- Closes the outer end of a lifter arm and carries the adjusting link of the cup holder that hinges below.
- Datum: axis of the arm at its end; x sideways, y up.
- Behind: a 50 mm square tube, 3 mm wall, and under it an upright gusset that needs backing as far down as possible.
- Hinge barrel, 22 mm diameter, across the arm at y = -91.
- The holder's two side plates stand at x = 37 to 45 on both sides. They swing 15° either way about that hinge, right past this part.
- The link hangs from a 24 mm boss on the front at (0, 5) and pulls down 6.7 kN, 37 mm from the tube's end.
- An 8 mm hose passes at (-13, -16) on its way to the holder, and moves with it.
- An optional extension bolts on with four M12 at (±38, 19) and (±38, -21).
- 400 a year.

The extension's bolts set the upper part: 104 mm wide, with four 13 mm holes. Below them the holder's side plates rise past the arm end, and full-width corners would hit them. So the plate narrows to a tongue with a 28 mm radius. The tongue backs the gusset down to y = -75, 5 mm above the hinge barrel.

The link's pull acts 37 mm in front of the tube's end, which makes 248 N m. Half goes to each edge of the tube's opening. Over some 50 mm of width, 10 mm of plate sees 124,000 / 833 = 149 MPa, so S235 will do.

It is cut by laser, including the bolt holes. The 12 mm hose hole is drilled instead and its edges are broken by 0.5 mm on both sides, because a hose that moves with the holder would chafe on a sharp edge.

CAD program (build123d, mm):

```python
"""End plate."""

import math
from build123d import *

LEAD_IN = 0.5  # chamfer of bores and pins
MEDIUM = 10
TUBE = 50
BEAM_Z = 270
SLEEVE = 60
ARM_Z = BEAM_Z - SLEEVE / 2 - TUBE / 2
END_W = 104
END_TOP = 252
END_BOTTOM = 140
END_HOLES = [(x, z) for x in (-38, 38) for z in (194, 234)]
HOSE_HOLE = 12
HOSE_X, HOSE_Z = -13, 199  # the hose's line through an outer arm
UP = (Align.CENTER, Align.CENTER, Align.MIN)
DOWN = (Align.CENTER, Align.CENTER, Align.MAX)


def joined(turns):
    """A sketch from (start, middle, end) of each corner, joined by straight lines."""
    with BuildSketch() as sketch:
        with BuildLine():
            for (a, m, b), (c, _, _) in zip(turns, turns[1:] + turns[:1]):
                if (a - b).length > 1e-6:
                    ThreePointArc(a, m, b)
                if (b - c).length > 1e-6:
                    Line(b, c)
        make_face()
    face = sketch.face()
    return face if face.normal_at().Z > 0 else -face


def belt(*circles):
    """Tangents laid anticlockwise round circles (x, y, radius); a negative radius is hollow, 0 a corner."""
    ways = []
    for (x0, y0, r0), (x1, y1, r1) in zip(circles, circles[1:] + circles[:1]):
        ways.append(math.atan2(y1 - y0, x1 - x0) - math.acos((r0 - r1) / math.hypot(x1 - x0, y1 - y0)))
    turns = []
    for k, (x, y, r) in enumerate(circles):
        sweep = (ways[k] - ways[k - 1]) % math.tau - (math.tau if r < 0 else 0)
        turns.append(tuple(Vector(x + r * math.cos(a), y + r * math.sin(a)) for a in (ways[k - 1], ways[k - 1] + sweep / 2, ways[k])))
    return joined(turns)


def reamed(d, t, *centres):
    """Through holes with a lead-in at both ends."""
    with Locations(*centres):
        Cylinder(d / 2, t, align=UP, mode=Mode.SUBTRACT)
        Cone(d / 2 + LEAD_IN, d / 2, LEAD_IN, align=UP, mode=Mode.SUBTRACT)
        with Locations((0, 0, t)):
            Cone(d / 2, d / 2 + LEAD_IN, LEAD_IN, align=DOWN, mode=Mode.SUBTRACT)


def holes(d, depth, *places):
    """Plain holes from each place down its z."""
    with Locations(*places):
        Cylinder(d / 2, depth, align=DOWN, mode=Mode.SUBTRACT)


half, top, waist, toe = END_W / 2, END_TOP - ARM_Z, END_HOLES[0][1] - ARM_Z, END_BOTTOM - ARM_Z
with BuildPart() as plate:
    extrude(belt((0, toe + 28, 28), (half - 12, waist, 12), (half - 8, top - 8, 8), (8 - half, top - 8, 8), (12 - half, waist, 12)), MEDIUM)
    holes(13, MEDIUM, *[(x, z - ARM_Z, MEDIUM) for x, z in END_HOLES])
    reamed(HOSE_HOLE, MEDIUM, (HOSE_X, HOSE_Z - ARM_Z))

result = plate.part
```
